A small fan's rotor turns at 1,500 rpm for three years on this piece, in an oiled bush with a 3.00 mm bore that reaches from 6 to 16 mm above the fan's outlet face. The plastic hub grips it above 16.5 mm and closes at 23 mm; below the bush, a slit washer 0.5 mm thick with a 2.5 mm bore must catch it after 0.4 mm of end float, and a plug's floor lies at 1.6 mm. It carries 0.45 N of rotor weight and knocks of 23 N along its axis, and 200,000 are needed a year.

Wear over three years calls for a hard, smooth surface. I use stainless 420, hardened to about 52 HRC and centreless ground to 2.97 mm, which leaves 0.03 mm for the oil film.

The shaft runs from 3.5 to 22 mm. That puts 5.5 mm of it in the hub, under 1 mm of plastic, and keeps its tip 1.9 mm above the plug's floor.

Two equal grooves, 2.5 mm across and 0.8 mm wide, are rolled before hardening. The upper one fills with hub plastic, so the shaft can't pull out. The lower one starts at 5.1 mm: the 0.5 mm washer on its lower flank then lies 0.4 mm below the bush.

The last 1 mm tapers to 1.8 mm, which leads the slit washer on.

CAD program (CadQuery, mm):

```python
"""Shaft."""

import cadquery as cq

SLEEVE_BORE = 3
SLEEVE_Z = 6
SHAFT_D, SHAFT_Z, SHAFT_L, SHAFT_POINT = SLEEVE_BORE - 0.03, 3.5, 18.5, 0.6
GROOVE_D, GROOVE_W, ANCHOR_Z = 2.5, 0.8, 19.5
WASHER_T = 0.5
END_FLOAT = 0.4
GROOVE_Z = SLEEVE_Z - END_FLOAT - WASHER_T


def revolved(*points):
    """The solid that an outline of (radius, z) points sweeps about Z."""
    return cq.Workplane("XZ").polyline(points).close().revolve(360, (0, 0), (0, 1))


r, neck, top = SHAFT_D / 2, GROOVE_D / 2, SHAFT_Z + SHAFT_L
grooves = [point for z in (GROOVE_Z, ANCHOR_Z) for point in ((r, z), (neck, z), (neck, z + GROOVE_W), (r, z + GROOVE_W))]

result = revolved((0, SHAFT_Z), (r - SHAFT_POINT, SHAFT_Z), (r, SHAFT_Z + 1), *grooves, (r, top), (0, top))
```
